Design the anchor for a harness strap inside the back of an artificial forearm, 20 a year. The strap is 6 mm wide and up to 5 mm thick, runs along the arm against the shell's inner wall, 37.6 mm from the arm's axis, and pulls along the arm with 50 N. The shell offers two flat pads facing the axis, each 11 mm across with a 3.2 mm hole in its centre. They lie 36.6 mm from the axis and 18° to either side of the strap. Sweat reaches the place.

A small bridge over the strap does this, with one foot on each pad. I cut a 13 mm wide strip of 1 mm DC01 sheet and bend it four times. Mild steel takes an inside bend radius equal to its thickness, and paint protects it from sweat.

The legs stand 7 mm apart inside, which leaves the 6 mm strap free. The bridge leaves about 6.6 mm to the wall for its thickness. A plain strap would slide out along the arm, so the bridge alone doesn't hold the 50 N: I ask the harness maker to turn the strap's end back round the bridge and sew it to itself over 20 mm. Only one layer passes between bridge and wall, so the strap may still be 5 mm thick. The turned end then reaches in to 25 mm from the arm's axis. Square edges would cut the strap where it turns, so I round the strip to 0.4 mm along its whole outline before painting. The feet splay by 18° each way so that they lie flat on the pads, and each has a 3.2 mm hole for a solid rivet.

The pull runs along the strip's 13 mm width, its stiff direction. With 25 N on each leg and a 6.2 mm lever, the stress is about 5.7 MPa. The toes are rounded with 5.5 mm corners.

CAD program (FreeCAD, mm):

```python
"""Saddle clip."""

import math
import FreeCAD as App
import Part
from FreeCAD import Vector

RIVET_PLAY = 0.2
CLIP_W = 13
CLIP_T = 1
CLIP_BEND_R = 1
CLIP_ROUND = 0.4  # on the strip's whole outline, since the strap's end is looped round the bridge
CLIP_SEAT, CLIP_SPLAY, CLIP_TOE, CLIP_HALF, CLIP_TOP = 36.6, 18, 6.5, 4, 30.5
CLIP_RIVET_D = 3
PLUS_Z = Vector(0, 0, 1)


def around(r, angle, z=0):
    return Vector(r * math.sin(math.radians(angle)), r * math.cos(math.radians(angle)), z)


def clip_line():
    """The middle of the clip's strip from toe to toe, about the arm's axis."""
    middle, splay = CLIP_SEAT - CLIP_T / 2, math.radians(CLIP_SPLAY)
    toe = around(middle, CLIP_SPLAY) + around(CLIP_TOE, CLIP_SPLAY + 90)
    half = [toe, Vector(CLIP_HALF, (middle - CLIP_HALF * math.sin(splay)) / math.cos(splay), 0), Vector(CLIP_HALF, CLIP_TOP, 0)]
    return half + [Vector(-p.x, p.y, 0) for p in half[::-1]]


def clip_side(offset):
    """One side of the bent strip, offset from its middle: its edges, first point and last point."""
    line, radius = clip_line(), CLIP_BEND_R + CLIP_T / 2
    ways = [(b - a).normalize() for a, b in zip(line, line[1:])]
    normals = [Vector(-w.y, w.x, 0) for w in ways]
    first = line[0] + normals[0] * offset
    last = line[-1] + normals[-1] * offset
    edges, start = [], first
    for i, corner in enumerate(line[1:-1]):
        half_turn = ways[i].getAngle(ways[i + 1]) / 2
        reach = radius * math.tan(half_turn)
        inward = (ways[i + 1] - ways[i]).normalize()
        across = (normals[i] + normals[i + 1]).normalize()
        a = corner - ways[i] * reach + normals[i] * offset
        m = corner + inward * (radius / math.cos(half_turn) - radius) + across * offset
        b = corner + ways[i + 1] * reach + normals[i + 1] * offset
        edges += [Part.LineSegment(start, a).toShape(), Part.Arc(a, m, b).toShape()]
        start = b
    edges.append(Part.LineSegment(start, last).toShape())
    return edges, first, last


left, left_first, left_last = clip_side(CLIP_T / 2)
right, right_first, right_last = clip_side(-CLIP_T / 2)
ends = [Part.LineSegment(left_last, right_last).toShape(), Part.LineSegment(right_first, left_first).toShape()]
outline = Part.Wire(left + ends[:1] + right[::-1] + ends[1:])
outline.translate(PLUS_Z * (-CLIP_W / 2))
clip = Part.Face(outline).extrude(PLUS_Z * CLIP_W)

toe_x = clip_line()[0].x
clip = clip.makeFillet(CLIP_TOE - 1, [e for e in clip.Edges if abs(e.Length - CLIP_T) < 0.01 and abs(e.CenterOfMass.x) > toe_x - 0.1])
# all edges but those through the sheet and the bend lines across it
clip = clip.makeFillet(CLIP_ROUND, [e for e in clip.Edges if min(abs(e.Length - CLIP_T), abs(e.Length - CLIP_W)) > 0.01])
for angle in (CLIP_SPLAY, -CLIP_SPLAY):
    clip = clip.cut(Part.makeCylinder((CLIP_RIVET_D + RIVET_PLAY) / 2, 3 * CLIP_T, around(CLIP_SEAT - 1.5 * CLIP_T, angle), around(1, angle)))

result = clip
Part.show(result)
```
